- Closes the top or bottom edge of a door's window from outside and keeps the pane's gasket pressed. No screws may show.
- Datum: the window's edge; depth is measured from the outer face of the glazing frame in which it sits.
- That frame has a groove from 1.5 to 6.5 mm in from the window's edge, 9 mm deep. The groove's inner wall slopes to 5.8 mm at a depth of 7, then steps back to 6.5 as a catch.
- The gasket's rib ends 20 mm in and stands 0.4 mm above the frame's face; it must be pressed level.
- Screw heads in the groove reach 3.9 mm in.
- The window is 626 mm wide; upright strips meet this one at both corners.
- Pressed in by hand, wiped with isopropanol.
- 2400 a year.

With no screws allowed, the strip has to spring into the groove. Rigid PVC bends far enough for that and extrudes cleanly; the pieces are then mitred at 45°.

The visible part is a flat strip, 2.5 mm thick, that reaches from the window's edge to 20 mm in and so covers the gasket's rib. Its inner edge has a 0.5 mm bevel.

Behind it stands a tongue 1 mm thick, from 4.7 to 5.7 mm in, which clears the screw heads by 0.8. A 0.7 mm barb sits with its shoulder 7 mm down, right under the catch, and holds by 0.6 mm. Passing the catch bends the tongue by that much: 3 x 1 x 0.6 / (2 x 7²) = 1.8% strain, for a moment only. The tip is tapered to find its way in, and ends 0.2 mm above the groove's floor, so that the strip seats on the frame and not on its tongue.

The model, in OpenSCAD:

```openscad
// Level glazing bead.
// x runs from the window's edge toward its middle, z outward from the middle of the pane.
// The glazing frame's outer face, from which depth is measured, lies at z = GASKET_Z = 4.5.

$fn = 96;

EDGE = 0.5;  // bevel on the strip's inner edge
LEAF_W = 786;
LEAF_T = 40;
STILE_W = 80;
WINDOW_W = LEAF_W - 2 * STILE_W;
BORDER_W = 20;
GLASS_T = 5;
GLASS_INSET = 12;
GLASS_PLAY = 4;
GASKET_WALL = 2;
GLAZING_WALL = 1.5;
COVER_STRIP_T = 2.5;
// the bead's barbed tongue bends by a strain of 1.8%
CLIP_T = 1;
CLIP_L = 7;
CLIP_LEAD = 1.8;
CLIP_BARB = 0.7;
CLIP_PLAY = 0.1;
GASKET_X = GLASS_INSET - GLASS_PLAY;
GASKET_Z = GLASS_T / 2 + GASKET_WALL;
CATCH_X = GASKET_X - GLAZING_WALL - CLIP_BARB;
CATCH_Z = GASKET_Z - CLIP_L;

module mitred_strip(outline, length) {
    intersection() {
        rotate([90, 0, 0])
            linear_extrude(height = length, center = true)
                polygon(outline);
        // mitres
        linear_extrude(height = 2 * LEAF_T, center = true)
            polygon([[0, -length / 2], [length / 2, 0], [0, length / 2]]);
    }
}

length = WINDOW_W;

face = GASKET_Z + COVER_STRIP_T;
near = CATCH_X - CLIP_PLAY - CLIP_T;
far = CATCH_X - CLIP_PLAY;

strip = [
    [BORDER_W, GASKET_Z],
    [BORDER_W, face - EDGE],
    [BORDER_W - EDGE, face],
    [CLIP_PLAY, face],
    [CLIP_PLAY, GASKET_Z]
];
tongue = [
    [near, GASKET_Z],
    [near, CATCH_Z - CLIP_LEAD],
    [far - CLIP_T / 2, CATCH_Z - CLIP_LEAD],
    [far + CLIP_BARB, CATCH_Z],
    [far, CATCH_Z],
    [far, GASKET_Z]
];

mitred_strip(concat(strip, tongue), length);
```
